On a rubber-tracked machine the front idler sits in a yoke that slides back up to 25 mm when a stone gets into the track. This part is the rail under one side of that yoke. It carries the yoke and idler, about 20 kg, with the jolts of driving, in mud and grit.

Take the idler's axis as the datum. The yoke reaches 177 mm behind it. The yoke's arm is 20 mm thick and stands 2 mm off the frame's side plate, and its underside is 35 mm below the axis; the play under it should be 0.5 mm, although the frame is a weldment and not exact. The rail lies against the frame's 15 mm side plate, which has three 13.5 mm holes 72 mm below the axis, at 17, 97 and 177 mm behind it. The plate ends 98 mm below the axis and 65 mm in front of it, and a track roller begins 217 mm behind. Quantity: 240 a year.

Half a millimetre of play can't be welded in, so this rail is screwed on. Its three holes are tapped M12, and the bolts come from outside through the frame's 13.5 mm holes. That leaves 1.5 mm of freedom to set the rail to the yoke before tightening.

It is a block of 20 mm S355 plate, as thick as the yoke's arm, so the arm bears on nearly its full width. The thickness also gives the M12 threads enough depth without nuts, which nobody could reach behind the idler. The top edge lies 35.5 mm below the axis and is the sliding face. A laser-cut edge is good enough for a slide that moves only now and then.

The rail is 245 mm long, from 43 mm in front of the axis to 202 mm behind it, so the arm stays supported through its recoil. It is 52.5 mm high, which leaves 36.5 mm of metal above the screws' line. The corners are rounded 5 mm, and the piece is painted.

The model, in FreeCAD:

```python
"""Lower rail, drawn in the machine's side view: x forward, y up, the idler's axis at IDLER_AT, which is (367, 200)."""

import FreeCAD as App
import Part
from FreeCAD import Vector

TRACK_PITCH = 72
TRACK_LINKS = 40
SPROCKET_TEETH = 13
SPROCKET_AT = (-605, 200)
WHEELBASE = (TRACK_LINKS - SPROCKET_TEETH) * TRACK_PITCH / 2
IDLER_AT = (SPROCKET_AT[0] + WHEELBASE, SPROCKET_AT[1])
YOKE_T = 20
YOKE_H = 70
YOKE_PLAY = 0.5
RAIL_X = (165, 410)
RAIL_LOW = 112
RAIL_SCREWS = [(x, 128) for x in (190, 270, 350)]


def discs(diameter, points):
    return [Part.makeCylinder(diameter / 2, YOKE_T, Vector(x, y, 0)) for x, y in points]


def plate(shape, *holes):
    """A cut plate on z = 0. Holes of a thread's size are tapped."""
    return shape.cut(list(holes)) if holes else shape


def rail(low, high, *holes):
    """The idler's yoke slides between two of these on each frame plate."""
    bar = Part.makeBox(RAIL_X[1] - RAIL_X[0], high - low, YOKE_T, Vector(RAIL_X[0], low, 0))
    corners = [e for e in bar.Edges if e.BoundBox.ZLength > YOKE_T / 2]
    return plate(bar.makeFillet(5, corners), *holes)


result = rail(RAIL_LOW, IDLER_AT[1] - YOKE_H / 2 - YOKE_PLAY, *discs(12, RAIL_SCREWS))
Part.show(result)
```
